- Job: set how deep a ring gear sits in mesh with its pinion, in a robot's wrist.
- Datum: the gear's axis. The gear centres on a 32 mm spigot, and its back bears from there out to 56 mm.
- Passing through: six M4 screws on a 42 mm circle, every 60° from 0°, and a 4 mm dowel on the same circle at 90°.
- In one of its two places, the pressure goes into a bearing ring with a 50 mm bore, so the piece must reach past that.
- The gap to fill is measured in each wrist and lies between 0.3 and 0.7 mm.
- The flanks lean by 30° and 10°. Play must come within 0.004 mm of its target.
- Up to 70 N m goes through the joint, in oil.
- 3,000 a year, two in each arm.

Moving the gear by 1 mm changes its play by tan 30° + tan 10° = 0.75 mm. To hold play within 0.004 mm, the thickness must be right within 0.005 mm. No stock strip is that exact, so each shim is ground on both faces to the gap measured in its own wrist.

Hard spring steel strip grinds flat and doesn't creep under the screws. A laser cuts the outline without a die, and without bending the thin ring.

The outside is 56 mm, the whole of the gear's back, and reaches 3 mm past the bearing's bore. The 32.4 mm hole slips over the spigot. Screws and dowel all get 4.5 mm holes: the dowel locates the gear, not the shim. The nominal thickness is 0.5 mm, in the middle of the range. The blanks are cut from 0.8 mm strip, so that even a 0.7 mm shim has 0.05 mm to grind off each face.

CAD program (CadQuery, mm):

```python
"""Wrist ring shim."""

import cadquery as cq

SHIM = 0.5
CLEAR = {4: 4.5}
FACE = 28  # inner radius of the ring's teeth
BORE = 32
RING_SCREWS = (42, 6)  # pitch circle diameter, count
RING_PIN = (42, 90)  # pitch circle diameter, angle

result = (
    cq.Workplane("XY")
    .circle(FACE)
    .circle((BORE + 0.4) / 2)
    .polarArray(RING_SCREWS[0] / 2, 0, 360, RING_SCREWS[1])
    .circle(CLEAR[4] / 2)
    .polarArray(RING_PIN[0] / 2, RING_PIN[1], 360, 1)
    .circle(CLEAR[4] / 2)
    .extrude(SHIM)
)
```
